We need the endless track for a pool cleaner that drives on floors and climbs wet walls of tile, plaster or liner, in chlorine and sun. Two go on each robot, so 40,000 a year.

It runs round two toothed wheels, 299 mm between axles, which ride 58 mm above the floor. Each wheel has a 52 mm rim radius and 32 pockets, 4.8 mm deep, 7 mm wide at the mouth and 4.6 mm at the floor. Measured from the track's mid-plane, a wheel flange stands at −14.5 mm and a fixed guide bead at +14.5 mm; both end at the rim. The robot's side may lie up to 20 mm outboard.

A bought polyester ply carries the pull: endless, 32 × 0.8 mm, 933 mm long, 50 N for 1 % of stretch. It belongs at 54 mm radius on the wheels. Rated pull is 33 N, peak 54 N. There is no tensioner.

Chlorine and sun point to EPDM, pressed endless round the ply. I cure it in its running shape, with 297 mm straights, so it goes on to the wheels in its own shape. In use every stretch of it still bends round the wheels and flattens again, but with the ply at 54 mm that strains the belt's faces by only 2 / 52 = 3.8 % at most. The 299 mm between axles stretches the loop by 4.2 mm, which gives about 23 N of tension.

The belt is 36 mm wide and 3.5 mm thick, with 1.6 mm of rubber inside the ply and 1.1 mm outside. Every fourth pitch a 1.5 mm slot reaches in to the ply, where a nose of the mould's core holds it at its radius.

Inside are 88 teeth at the wheels' pitch. They are 4.5 mm high and 5.8 mm wide at the foot, so they enter the pockets freely. At 28 mm long they keep 0.5 mm to flange and bead. About sixteen are in mesh on a wheel, but they don't share the peak pull evenly: the ply stretches, so the first few on the tight side take most of it. Even all 54 N on one tooth is only 54 / (28 × 5.8) = 0.33 MPa of shear at its foot, which EPDM bears.

Outside, 44 cleats bring the tread to 58 mm. Each is a 1.5 mm pad with three ribs whose edges grip the wall, and its ends are bevelled. At 1 mm high and 1.1 to 1.6 mm thick, the ribs are too stubby to bend much.

The part in build123d (millimetres):

```python
"""Track. An endless belt about the middle of its front bend, at its free length, with teeth inside and three-ribbed cleats outside."""

import math
from build123d import *

TRACK_W = 36
AXLE_Z = 58
BELT_IN, BELT_CORD, BELT_OUT = 52, 54, 55.5  # radii round a wheel
WHEEL_POCKETS, STRAIGHT_TEETH = 32, 28
TRACK_PITCH = 2 * math.pi * BELT_CORD / WHEEL_POCKETS
TRACK_SPAN = STRAIGHT_TEETH * TRACK_PITCH
WHEELBASE = 299
PLY_W, PLY_T, NOSE_W, NOSE_EVERY = 32, 0.8, 1.5, 4  # the cord ply, and the grooves of the noses that carry it in the mould
CLEAT_PHASE = 9  # degrees by which the foremost cleat stands above the axle
CLEAT_FOOT, CLEAT_TOP, CLEAT_PAD, CLEAT_RIB_PITCH, CLEAT_BEVEL = 7.6, 6, 1.5, 2.1, 4
LUG_FOOT, LUG_TOP, LUG_H, LUG_W = 5.8, 3.8, 4.5, 28  # the teeth inside the track


def polar(radius, degrees):
    return radius * math.cos(math.radians(degrees)), radius * math.sin(math.radians(degrees))


def stadium(radius, x, span=WHEELBASE):
    """The outline round both bends, span apart, at the height x above the track's mid-plane."""
    with BuildSketch(Plane.XY.offset(x)) as outline:
        with Locations((span / 2, 0)):
            SlotCenterToCenter(span, 2 * radius)
    return outline.sketch


def on_track(run, radius):
    """The place at run along the track's cord, counted upward from its foremost point; y points outward."""
    bend = math.pi * BELT_CORD
    run = (run + bend / 2) % (2 * (bend + TRACK_SPAN))
    if run < bend:
        centre, toward = 0, 270 - math.degrees(run / BELT_CORD)
    elif run < bend + TRACK_SPAN:
        centre, toward = run - bend, 90
    elif run < 2 * bend + TRACK_SPAN:
        centre, toward = TRACK_SPAN, 90 - math.degrees((run - bend - TRACK_SPAN) / BELT_CORD)
    else:
        centre, toward = 2 * (bend + TRACK_SPAN) - run, 270
    x, y = polar(radius, toward)
    return Location((centre + x, y), toward - 90)


def make_track_cord():
    """The ply on the track's pitch line, which sets its length and carries its pull."""
    with BuildPart() as ply:
        extrude(stadium(BELT_CORD + PLY_T / 2, -PLY_W / 2, TRACK_SPAN), PLY_W)
        extrude(stadium(BELT_CORD - PLY_T / 2, -PLY_W / 2, TRACK_SPAN), PLY_W, mode=Mode.SUBTRACT)
    return ply.part


runs = [math.radians(CLEAT_PHASE) * BELT_CORD + k * TRACK_PITCH for k in range(WHEEL_POCKETS + 2 * STRAIGHT_TEETH)]
high, half = AXLE_Z - BELT_OUT, TRACK_W / 2
ribs = [(k * CLEAT_RIB_PITCH + x, y) for k in (1, 0, -1) for x, y in ((0.8, CLEAT_PAD), (0.55, high), (-0.55, high), (-0.8, CLEAT_PAD))]
with BuildPart() as cleat:
    with BuildSketch():
        Polygon((-CLEAT_FOOT / 2, -0.5), (CLEAT_FOOT / 2, -0.5), (CLEAT_FOOT / 2, 0), (CLEAT_TOP / 2 + 0.3, CLEAT_PAD), *ribs, (-CLEAT_TOP / 2 - 0.3, CLEAT_PAD), (-CLEAT_FOOT / 2, 0), align=None)
    extrude(amount=half - 0.3, both=True)
    with BuildSketch(Plane.YZ):
        Polygon((-1, -half), (0.3, -half), (high, CLEAT_BEVEL - half), (high, half - CLEAT_BEVEL), (0.3, half), (-1, half), align=None)
    extrude(amount=CLEAT_FOOT, both=True, mode=Mode.INTERSECT)
with BuildSketch() as noses:
    with Locations(*[on_track(run + TRACK_PITCH / 2, BELT_CORD) for run in runs[::NOSE_EVERY]]):
        Rectangle(NOSE_W, 2 * (BELT_CORD - BELT_IN), align=(Align.CENTER, Align.MAX))
    add(stadium(BELT_CORD - PLY_T / 2, 0, TRACK_SPAN), mode=Mode.INTERSECT)
with BuildPart() as track:
    extrude(stadium(BELT_OUT, -half, TRACK_SPAN), TRACK_W)  # cured in its running shape instead of round
    extrude(stadium(BELT_IN, -half, TRACK_SPAN), TRACK_W, mode=Mode.SUBTRACT)
    extrude(noses.sketch, half, both=True, mode=Mode.SUBTRACT)
    add(make_track_cord(), mode=Mode.SUBTRACT)
    with Locations(*[on_track(run, BELT_OUT) for run in runs[::2]]):
        add(cleat.part)
    with BuildSketch():
        with Locations(*[on_track(run, BELT_IN) for run in runs]):
            Polygon((-LUG_TOP / 2, -LUG_H), (LUG_TOP / 2, -LUG_H), (LUG_FOOT / 2, 0.2), (-LUG_FOOT / 2, 0.2), align=None)
    extrude(amount=LUG_W / 2, both=True)

result = track.part
```
